The outer ring of a keyed drill chuck is spun by hand, then driven by a key, and turns the nut inside it. Distances are behind the chuck's nose face.

Neighbours:
- Body nose, 40.3 mm diameter, ending at 35; thrust shoulder, 49 mm, 45 to 49; rear flange, 52.8 mm, 71.5 to 73.5. The ring runs on nose and flange and goes on over the nose.
- Split nut, 50.09 mm diameter from 37.8 to 44.95, with a 30° front chamfer down to 40.5 mm at 35.05. Its halves have nothing else to hold them.
- Jaw tails, which sweep to 52.6 mm diameter between shoulder and flange.
- Key pinion, axis square to the chuck at 22: 12 teeth, pitch radius 9 mm at 24 mm from the chuck's axis, made for flat 20° flanks. Its gaps are full depth only to 27.75 mm from that axis.

Torque is 33 N·m. Outside diameter at most 65 mm. Oily hands, chips. 5,000 a year.

Teeth, press seat and two running bores share one ring, so it is 42CrMo4 turned from tube, milled, hardened, then ground on the fits.

- The pinion's pitch radius asks for 12 x 24/9 = 32 teeth. Their gaps are 1.7 mm wide at the floor, with flat 20° flanks and 0.4 mm root fillets. They are open inside and outside, so a cutter runs straight through.
- The toothed band is 55 mm across. Its teeth end 27.5 mm from the axis, within the pinion's full gaps.
- The bore steps from 40.5 to 50 to 53 mm towards the rear, so it is cut from one end. The running fits have 0.2 mm play.
- The 50 mm seat is 0.09 mm tight on the nut and squeezes the halves together. A 30° lead guides them in.
- The outside is 57 mm, leaving 3.5 mm of wall over the seat, or 3.1 mm under the flutes.
- Eighteen flutes, 2.7 mm wide and 0.4 mm deep, give grip and leave 1.6 mm of skirt.

CAD program (CadQuery, mm):

```python
"""Sleeve."""

from math import cos, radians, sin, tan
import cadquery as cq


def slope(angle):
    return tan(radians(angle))


END_PLAY = 0.1  # nut in its groove
EDGE = 0.5  # broken edges
SLEEVE_D, SLEEVE_FRONT, SLEEVE_REAR = 57, 29, 73.5
SLEEVE_BORE = 40.5
BAND_D, BAND_END, BAND_CHAMFER = 55, 35.7, 1.5  # the relieved band that carries the teeth
TEETH, TIP_ANGLE, TIP_CHAMFER = 32, 10, 0.8
ROOT_Z, ROOT_ANGLE = 30.8, 23  # floor of a gap, at the bore
GAP_WIDTH, GAP_FLANK, GAP_FILLET = 1.7, 20, 0.4
FLUTES, FLUTE_WIDTH, FLUTE_DEPTH = 18, 2.7, 0.4
SEAT_D, SKIRT_BORE, SEAT_LEAD = 50, 53, 30
GROOVE_FRONT = 35
GROOVE_REAR = 45
NUT_FRONT = GROOVE_FRONT + END_PLAY / 2
NUT_CHAMFER = 30  # meets the sleeve's shoulder
NUT_CHAMFER_END = NUT_FRONT + (SEAT_D - SLEEVE_BORE) / 2 * slope(NUT_CHAMFER)

TIP_END = SLEEVE_FRONT + ((BAND_D - SLEEVE_BORE) / 2 - TIP_CHAMFER) * slope(TIP_ANGLE)
SLEEVE_OUTSIDE = [
    (SLEEVE_BORE / 2, SLEEVE_FRONT), (BAND_D / 2 - TIP_CHAMFER, TIP_END), (BAND_D / 2, TIP_END + TIP_CHAMFER), (BAND_D / 2, BAND_END),
    (SLEEVE_D / 2, BAND_END + BAND_CHAMFER), (SLEEVE_D / 2, SLEEVE_REAR - EDGE), (SLEEVE_D / 2 - EDGE, SLEEVE_REAR)]
SLEEVE_INSIDE = [
    (SKIRT_BORE / 2, SLEEVE_REAR), (SKIRT_BORE / 2, GROOVE_REAR + (SKIRT_BORE - SEAT_D) / 2 / slope(SEAT_LEAD)),
    (SEAT_D / 2, GROOVE_REAR), (SEAT_D / 2, NUT_CHAMFER_END), (SLEEVE_BORE / 2, NUT_FRONT)]

root = cq.Plane(
    origin=(SLEEVE_BORE / 2, 0, ROOT_Z),
    xDir=(0, -1, 0),
    normal=(cos(radians(ROOT_ANGLE)), 0, sin(radians(ROOT_ANGLE))),
)
height = BAND_END - SLEEVE_FRONT
flare = GAP_WIDTH / 2 + height * slope(GAP_FLANK)
section = (
    cq.Sketch()
    .polygon([(-GAP_WIDTH / 2, 0), (GAP_WIDTH / 2, 0), (flare, height), (-flare, height), (-GAP_WIDTH / 2, 0)])
    .vertices("<Y")
    .fillet(GAP_FILLET)
)
gap = cq.Workplane(root).placeSketch(section).extrude((SLEEVE_D - SLEEVE_BORE) / 2, both=True)

flutes = (
    cq.Workplane("XY")
    .polarArray(SLEEVE_D / 2, 0, 360, FLUTES)
    .rect(2 * FLUTE_DEPTH, FLUTE_WIDTH)
    .extrude(SLEEVE_REAR)
)

sleeve = (
    cq.Workplane("XZ")
    .polyline(SLEEVE_OUTSIDE + SLEEVE_INSIDE)
    .close()
    .revolve(360, (0, 0, 0), (0, 1, 0))
)
for i in range(TEETH):
    sleeve = sleeve.cut(gap.rotate((0, 0, 0), (0, 0, 1), i * 360 / TEETH))
sleeve = sleeve.cut(flutes)

result = sleeve
```
